Please design the seal under the battery box on the robot's base. The box is a cast cover that stands on a flat, painted lid and guards the encoder battery and the brake release buttons. People take it off to reach those buttons, so the seal must survive being opened.

Measured from the box's centre:
- the box's foot is 198 × 156 mm with 11 mm corners, and is machined flat;
- its cavity is about 188 × 112 mm at the foot;
- four M5 screws pass through at (±75, ±70), into threads that go right through the lid to the cable trough under it.

The joint may be 1.25 mm thick when closed. It must keep out dust and splashed coolant to IP54, with some oil about. We need 200 a year.

Oil and coolant point to NBR, here as closed-cell sponge. The piece is a flat frame, knife-cut from sheet, so it needs no tool of its own. A laser is ruled out, because such sponge often contains PVC, which gives off acid fumes when it burns.

I take 1.5 mm sheet. Closed to 1.25 mm it is squeezed by 17 %, which takes up small errors in the cast foot and the painted lid. Solid rubber would not close so far: in a strip 22 mm wide and 1.5 mm thick it can hardly spread, and it would ask for much more than the 25 kN or so that four M5 screws can give. The sponge asks for less than 0.1 MPa, which on about 9700 mm² is under 1 kN. Nothing stops the screws from crushing it, so they are turned only until the joint is 1.25 mm thick, and threadlocker keeps them there.

The outside follows the foot, 198 × 156 mm with 11 mm corners, so it can be lined up by eye. The opening is 184 × 112 mm. Each end strip is therefore 7 mm wide and stands about 2 mm inside the wall, so the whole of the narrow end wall bears on rubber even if the frame is laid a little askew.

The long strips are 22 mm wide and take the four 5.5 mm holes. Between each hole and the opening there are 11 mm of rubber, so water that follows a screw still has a seal to cross before it is in the box. The frame cannot stop water that runs on down the thread into the cable trough. The threadlocker seals that way, and is renewed each time the box is put back. The screws also hold the frame in place when the box is put back.

The model, in CadQuery:

```python
"""Box gasket."""

import cadquery as cq

CLEARANCE = {3: 3.4, 4: 4.5, 5: 5.5, 6: 6.6, 8: 9, 10: 11, 12: 13.5, 16: 16.5, 20: 22}

GASKET = 1.5
CASE_LENGTH = 196
CASE_WIDTH = 120
CASE_WALL = 4
CASE_FLANGE = 18
CASE_SCREWS = [(x, y) for x in (-75, 75) for y in (-CASE_WIDTH / 2 - 10, CASE_WIDTH / 2 + 10)]

opening = (
    cq.Workplane("XY")
    .rect(CASE_LENGTH - 2 * CASE_WALL - 4, CASE_WIDTH - 2 * CASE_WALL)
    .extrude(GASKET)
    .edges("|Z")
    .fillet(8)
)

result = (
    cq.Workplane("XY")
    .rect(CASE_LENGTH + 2, CASE_WIDTH + 2 * CASE_FLANGE)
    .extrude(GASKET)
    .edges("|Z")
    .fillet(11)
    .cut(opening)
    .cut(cq.Workplane("XY").pushPoints(CASE_SCREWS).circle(CLEARANCE[5] / 2).extrude(GASKET))
)
```
